- Winds the lead screw of a large machine vise; slips on and off without tools.
- Screw ends: squares 21.8 across flats and 28 long, with a round shoulder behind, about 28 at the front end and 26 at the rear. The squares' corners are turned down to the same diameters. The front shoulder is 12 from the jaw's face, so nothing may reach further in than that.
- A 300 N pull must give at least 65 N m.
- Operators lean on it or add a tube: up to 195 N m without bending.
- The screw's axis is 93 above the table. The handle swings beyond the table's edge.
- No longer than 320 from the axis, or it gets in the way.
- Bare hands, oil and coolant.
- 1,000 a year, as cheap as the strength allows.

At 300 N, 65 N m needs a lever of 217 mm. The grip runs from 187 to 283, so the hand's centre is at 235 and gives 70 N m.

Sand-cast ductile iron makes socket, arm and grip in one piece, parted along the length. Only the socket needs machining. It is a through hole, so that it can be drilled and broached: 22 square and 34 long, in a hub of 48 that leaves about 9 mm at the corners.

The arm tapers from 22 to 18 towards the grip, as the bending does. With a tube pulled at 600, the 18 mm neck, 184 out, is worst: 195,000 × 416 / 600 / 573 = 236 N/mm², under the yield of about 320. A gusset stiffens the arm where it joins the hub.

The grip swells from 30 to 35, which stops a wet hand slipping off, and its end is rounded 8.

The model, in CadQuery:

```python
"""Handle."""

import math

import cadquery as cq

DRAFT = 2
SQUARE = 22
HANDLE_L = 283
SOCKET_D = 48
SOCKET_L = 34
SOCKET_PILOT = 22.5
SOCKET_R = 2
ARM_DS, GRIP_DS, GRIP_START, GRIP_END_R = (22, 18), (30, 35), 187, 8
FLARE_END, FLARE_R, GUSSET_W = 38, 12, 16


def handle_casting():
    (root, neck), (grip, tip) = [[d / 2 for d in ds] for ds in (ARM_DS, GRIP_DS)]
    profile = (
        cq.Sketch()
        .polygon([
            (0, 0), (HANDLE_L, 0), (HANDLE_L, tip), (GRIP_START, grip), (GRIP_START - 3, neck),
            (FLARE_END, root), (FLARE_END / 2, FLARE_R), (0, FLARE_R), (0, 0),
        ])
        .vertices(">Y")
        .fillet(GRIP_END_R)
        .reset()
        .vertices(cq.selectors.BoxSelector((FLARE_END - 1, 1, -1), (GRIP_START + 1, tip, 1)))
        .fillet(4)
        .reset()
    )
    arm = cq.Workplane("XY").placeSketch(profile).revolve(360, (0, 0, 0), (1, 0, 0))

    # gusset on the side toward the vise
    gusset_z = (SOCKET_L - GUSSET_W) / 2 - 0.5
    gusset_x = SOCKET_D / 2 - 3
    gusset = (
        cq.Workplane("YZ", origin=(gusset_x, 0, gusset_z))
        .circle(GUSSET_W / 2)
        .workplane(offset=FLARE_END + GUSSET_W / 2 - gusset_x)
        .center(0, -gusset_z)
        .circle(GUSSET_W / 2)
        .loft()
    )

    # socket hub, drafted both ways from the parting plane
    r, h = SOCKET_D / 2, SOCKET_L / 2
    end_r = r - h * math.tan(math.radians(DRAFT))
    hub = (
        cq.Workplane("XZ")
        .polyline([(0, h), (-end_r, h), (-r, 0), (-end_r, -h), (0, -h)])
        .close()
        .revolve(360, (0, 0, 0), (0, 1, 0))
        .faces("|Z")
        .edges()
        .fillet(1.5)
    )

    # round the joint where the arm and gusset meet the hub
    return (
        arm.union(gusset)
        .union(hub)
        .edges(cq.selectors.BoxSelector((SOCKET_D / 3, -r, -h), (r, r, h)))
        .fillet(2)
    )


casting = handle_casting()
pilot = cq.Workplane("XY").circle(SOCKET_PILOT / 2).extrude(SOCKET_L, both=True)
socket = (
    cq.Workplane("XY")
    .rect(SQUARE, SQUARE)
    .extrude(SOCKET_L, both=True)
    .edges("|Z")
    .fillet(SOCKET_R)
)

result = casting.cut(pilot).cut(socket)
```
